Inside a 10 kV switch bay, a low trestle carries three post insulators, which hold live bars with two earthing contacts, and 300 uprights a year are needed to hold up its free ends. Each stands on the 3 mm steel floor and meets the square end of a level channel, 60 mm wide and 30 mm deep, whose top is 542 mm above that floor; the live bars begin at 672 mm, and earthed metal must stay 120 mm away from them. As the earthing knives slide onto two contacts they push with up to 2 x 2 x 78 N x 0.3 = 94 N; even sideways, this may move the top no more than 1 mm.

Stiffness matters here, not strength: the contacts must stay in line with the knives. I use a 542 mm length of 60 x 30 x 4 channel in S235, sawn square and welded at both ends.

Its 60 mm back is as wide as the level channel, so that channel's end butts on a flat face and can be welded along its full width. The top finishes flush with it, 130 mm below the live bars.

In its weaker direction the section has a second moment of area of 37,100 mm⁴. If one leg took 100 N at its top alone, it would move 100 x 542³ / (3 x 210,000 x 37,100) = 0.7 mm. An open channel can also be painted on every face. It needs no holes, so a saw cut at each end is all the work.

CAD program (OpenSCAD, mm):

```openscad
// Trestle leg.

$fn = 96;

PLATE = 3;
BASE_H = 60;
FLOOR = BASE_H + PLATE;
BAR_T = 5;
CHANNEL = [60, 30, 4];  // web, flange, thickness
INSULATOR_H = 130;
TAIL_Z = 737.5;
TRESTLE_Z = TAIL_Z - BAR_T / 2 - INSULATOR_H;

eps = 0.01;

// Channel along X, back on XZ, flanges toward +Y.
module channel(length, web, flange, t) {
    difference() {
        translate([-length / 2, 0, -web / 2])
            cube([length, flange, web]);
        translate([-length / 2 - eps, t, -web / 2 + t])
            cube([length + 2 * eps, flange - t + eps, web - 2 * t]);
    }
}

module trestle_leg() {
    channel(TRESTLE_Z - FLOOR, CHANNEL[0], CHANNEL[1], CHANNEL[2]);
}

trestle_leg();
```
